- One sheet of a servo rotor's core, which is built as two packs of 40 mm on one shaft. Datum: shaft axis.
- Shaft: 45.06 mm, with a key 8 mm wide that reaches radius 25.5, common to both packs.
- Magnets: ten to a pack, glued outside. Their seats are curved to R44.5 and span 33°; they are 4.5 mm thick in the middle and 1.5 mm at the edges.
- The two packs' poles must stand 3° apart, to cancel cogging.
- Peak torque 57.3 N m, speed to 3000 rpm.
- The axis must speed up quickly, so inertia counts.
- Make 1,600,000 a year.

Both packs can use one stamping if it isn't symmetrical. The keyway lies 1.5° off a pole's centre line, so a pack that is turned over has its poles 3° from the other's. That saves a second die.

The sheet is 0.5 mm M400-50A. Bore, keyway, holes and rim are cut in one stroke, so the magnets' seat runs true to the shaft. The 45 mm bore gives 0.06 mm of press.

Magnets of 33° on a 36° pitch leave gaps of 2.3 mm. A rib 2 mm wide stands in each and places the magnets for gluing. It is 0.9 mm high, below the magnets' 1.5 mm edges, so a band can lie on the magnets alone.

Ten 6.5 mm holes on a 64 mm circle take about 0.2 kg out of the core and 2 kg cm² off its inertia. They leave 9 mm of steel under the magnets.

CAD program (CadQuery, mm):

```python
"""Rotor lamination. The keyway on +x is half the skew off a pole, so a pack that is turned over stands the whole skew apart."""

import cadquery as cq

LAMINATION_T = 0.5
CORE_SEAT_D = 45
CORE_R, POLES, SKEW, POLE_RIB_W, POLE_RIB_H = 44.5, 10, 3, 2, 0.9
CORE_HOLE, CORE_HOLE_CIRCLE = 6.5, 64  # lightening holes: the rotor's inertia is 55 kg cm2
CORE_KEY_W = 8
CORE_KEY_H = 7
CORE_KEYWAY_DEPTH = 4
CORE_KEYWAY_FLOOR = CORE_SEAT_D / 2 - CORE_KEYWAY_DEPTH

rib = (
    cq.Workplane("XY")
    .box(2 * POLE_RIB_H, POLE_RIB_W, LAMINATION_T, centered=(True, True, False))
    .edges("|Z")
    .fillet(0.3)
)
ribs = (
    cq.Workplane("XY")
    .polarArray(CORE_R, SKEW / 2 + 180 / POLES, 360, POLES)
    .eachpoint(lambda loc: rib.val().moved(loc))
)
keyway = (
    cq.Workplane("XY")
    .box(CORE_KEY_H, CORE_KEY_W + 0.05, LAMINATION_T, centered=(True, True, False))
    .edges("|Z")
    .fillet(0.3)
    .translate((CORE_KEYWAY_FLOOR + CORE_KEY_H / 2 + 0.3, 0, 0))
)

lamination = (
    cq.Workplane("XY")
    .circle(CORE_R)
    .extrude(LAMINATION_T)
    .union(ribs)
    .circle(CORE_SEAT_D / 2)
    .cutThruAll()
    .polarArray(CORE_HOLE_CIRCLE / 2, 0, 360, POLES)
    .circle(CORE_HOLE / 2)
    .cutThruAll()
    .cut(keyway)
)

result = lamination
```
